A slow servo shaft must open a small switch at each end of its travel. One cam per switch, two per shaft.

- Shaft: 11.95 mm diameter, plain and round. The cam is set to any angle on assembly and must then stay there.
- Switches are stacked at 10 mm pitch along the shaft, one cam to each.
- The plunger, 4 mm in diameter with a domed tip, points at the shaft's axis. Released, its tip is 20 mm from the axis; it switches after 1 mm of push and has 2 mm in all. It presses with 2 N.
- The switch's body begins 24 mm from the axis.
- A hard stop ends the travel 3 degrees after the switch acts. The switch must stay pressed until there, and be free over the rest of the 320 degrees.
- Bare 240 V solder tags are close by.
- 1,200 a year.

Light load, a sliding plunger and live tags nearby all suit acetal: it runs dry and insulates. The cam is routed from plate, so the profile costs no tooling.

The base circle has a 20 mm radius, where the plunger is just released. The nose rises 1.5 mm, which is 0.5 past the switching point and 0.5 short of the plunger's end. At 21.5 mm it also clears the switch's body by 2.5.

With its corners rounded, the nose is level for about 4 degrees to each side of its middle and runs down to the base circle at about 21. Under the plunger's domed tip, the switch acts at about 12 degrees. Three degrees later, at the hard stop, the plunger is still climbing, so it cannot let go. The ramps rise at about 20 degrees and are rounded into the circle, so the plunger doesn't jam.

The cam is 8 mm thick, leaving 2 mm to its neighbour. An M4 set screw, square to the nose, has 14 mm of wall to thread into and holds any angle.

The part in FreeCAD (millimetres):

```python
"""Limit cam. Its nose points along +x; it is set on the shaft and held by a screw."""

import math
import FreeCAD as App
import Part
from FreeCAD import Vector

SHAFT_D = 12
CAM_R, CAM_LIFT, CAM_T = 20, 1.5, 8
CAM_DWELL = 8
CAM_FOOT = 19


def around(radius, angle):
    return radius * math.cos(math.radians(angle)), radius * math.sin(math.radians(angle))


x0, y0 = around(CAM_R, CAM_FOOT)
x1, y1 = around(CAM_R + CAM_LIFT, CAM_DWELL)
z = -CAM_T / 2

profile = Part.Wire([
    Part.Arc(Vector(x0, y0, z), Vector(-CAM_R, 0, z), Vector(x0, -y0, z)).toShape(),
    Part.LineSegment(Vector(x0, -y0, z), Vector(x1, -y1, z)).toShape(),
    Part.Arc(Vector(x1, -y1, z), Vector(CAM_R + CAM_LIFT, 0, z), Vector(x1, y1, z)).toShape(),
    Part.LineSegment(Vector(x1, y1, z), Vector(x0, y0, z)).toShape(),
])
cam = Part.Face(profile).extrude(Vector(0, 0, CAM_T))

# The four upright edges are the corners of the profile
corners = [e for e in cam.Edges if e.BoundBox.ZLength > CAM_T / 2]
cam = cam.makeFillet(5, corners)

shaft = Part.makeCylinder(SHAFT_D / 2, 2 * CAM_T, Vector(0, 0, -CAM_T))
screw = Part.makeCylinder(4 / 2, CAM_R, Vector(0, 0, 0), Vector(0, 1, 0))
cam = cam.cut(shaft).cut(screw)

result = cam.removeSplitter()
Part.show(result)
```
